This wheel turns round a fixed hood that is in its way. The hood is 6.4 mm across, on the wheel's own axis, and ends at 4.4 mm; zero is the underside of the wheel's teeth.

A 12-tooth pinion (module 0.3, 20°, shift +0.5) drives it 1:4 from 9.0 mm away, with teeth from −0.4 to 1.6. The torque, 0.47 N m at peak, goes out through a steel pinion on the wheel's axis, above the hood. That pinion offers a ground land 4.53 mm across, from 4.4 to 6.7.

Other gears limit the room: one wheel's top lies at −0.4, another's underside at 7.1, and from 1.8 upward a gear 6.3 mm across turns on the axis 9.0 mm away. Speed is about 1,240 rpm, in grease. We build 3,000 a year.

A flat wheel can't reach the pinion above the hood, so this one is a cup with its teeth on the brim. It has 48 teeth with a shift of −0.5, 14.7 mm across the tips. The face is 1.4 mm, which keeps 0.4 mm to the gear that begins at 1.8. Peak torque puts 0.47/0.0072 = 65 N on a tooth.

Above the brim the cup is 9 mm outside, well inside the 5.85 mm radius that the neighbouring gear leaves. Its 7.2 mm bore clears the hood by 0.4 mm all round and leaves a 0.9 mm wall. The roof is 2 mm thick, starts 0.3 mm above the hood and ends at 6.7, again 0.4 mm under the next wheel. Its 4.50 mm hole is 0.03 mm tight on the pinion's land.

It is 16MnCr5, turned from both ends, hobbed and case-hardened. The hole is ground last, so that the press fit doesn't depend on how the steel moved in hardening.

The model, in build123d:

```python
"""Second wheel. A cup that sits over the hood, with its teeth on the brim."""

from math import acos, cos, dist, pi, radians, sin, tan
from typing import NamedTuple
from build123d import *

class Teeth(NamedTuple):
    module: float
    count: int
    shift: float
    addendum: float = 0.9
    pressure: float = 20

    @property
    def pitch(self):
        return self.module * self.count / 2

    @property
    def tip(self):
        return self.pitch + self.module * (self.addendum + self.shift)

    @property
    def root(self):
        return self.pitch - self.module * (1.25 - self.shift)


FINE_SHIFT = 0.5
WHEEL_2 = Teeth(0.3, 48, -FINE_SHIFT, 1)
BACKLASH = 0.015  # off the teeth of each gear
WHEEL_1_FACE = 0.8
WHEEL_2_FACE = 1.4
WHEEL_3_FACE = 2.5
GEAR_1_LEVEL = 23.4
TRAIN_TOP = 34.2
GEAR_GAP = 0.4
WHEEL_2_LEVEL = GEAR_1_LEVEL + WHEEL_1_FACE + GEAR_GAP
WHEEL_3_LEVEL = TRAIN_TOP - WHEEL_3_FACE
CUP_D, CUP_BORE, CUP_HEIGHT, CUP_TOP = 9, 7.2, WHEEL_3_LEVEL - GEAR_GAP - WHEEL_2_LEVEL, 2
SEAT_2 = 4.5
LEAD_IN = 0.3
EDGE = 0.1
BOTTOM = (Align.CENTER, Align.CENTER, Align.MIN)


def polar(radius, angle):
    return radius * cos(angle), radius * sin(angle)


def rim_edges(part, z, x, y, diameter):
    """The circular edge of that diameter round (x, y) at level z."""
    return [e for e in part.edges().filter_by(GeomType.CIRCLE) if abs(e.radius - diameter / 2) < 1e-4 and dist(tuple(e.arc_center), (x, y, z)) < 1e-4]


def flank_angle(teeth, radius, thinner):
    """Half the angle that an involute tooth takes up at that radius."""
    pressure = radians(teeth.pressure)
    roll = acos(min(1, teeth.pitch * cos(pressure) / radius))
    thickness = teeth.module * (pi / 2 + 2 * teeth.shift * tan(pressure)) - thinner
    return thickness / (2 * teeth.pitch) + tan(pressure) - pressure - tan(roll) + roll


def gear_outline(teeth):
    """Involute teeth, the first of them on +x."""
    foot = max(teeth.root, teeth.pitch * cos(radians(teeth.pressure)))
    radii, step = (foot, (foot + teeth.tip) / 2, teeth.tip), 2 * pi / teeth.count
    with BuildSketch() as outline:
        with BuildLine():
            for middle in (step * k for k in range(teeth.count)):
                rising, falling = ([polar(r, middle + side * flank_angle(teeth, r, BACKLASH)) for r in radii] for side in (-1, 1))
                half = flank_angle(teeth, foot, BACKLASH)
                ThreePointArc(*rising)
                ThreePointArc(rising[-1], polar(teeth.tip, middle), falling[-1])
                ThreePointArc(*falling)
                ThreePointArc(*(polar(teeth.root, middle + a) for a in (half, step / 2, step - half)))
                if foot > teeth.root:
                    Line(polar(teeth.root, middle - half), rising[0])
                    Line(falling[0], polar(teeth.root, middle + half))
        make_face()
    return outline.sketch


with BuildPart() as gear:
    extrude(gear_outline(WHEEL_2), WHEEL_2_FACE)
    Cylinder(CUP_D / 2, CUP_HEIGHT, align=BOTTOM)
    chamfer(gear.edges().group_by(Axis.Z)[-1], LEAD_IN)
    Cylinder(CUP_BORE / 2, CUP_HEIGHT - CUP_TOP, align=BOTTOM, mode=Mode.SUBTRACT)
    Hole(SEAT_2 / 2, CUP_HEIGHT)
    chamfer(rim_edges(gear, CUP_HEIGHT, 0, 0, SEAT_2), EDGE)

result = gear.part
```
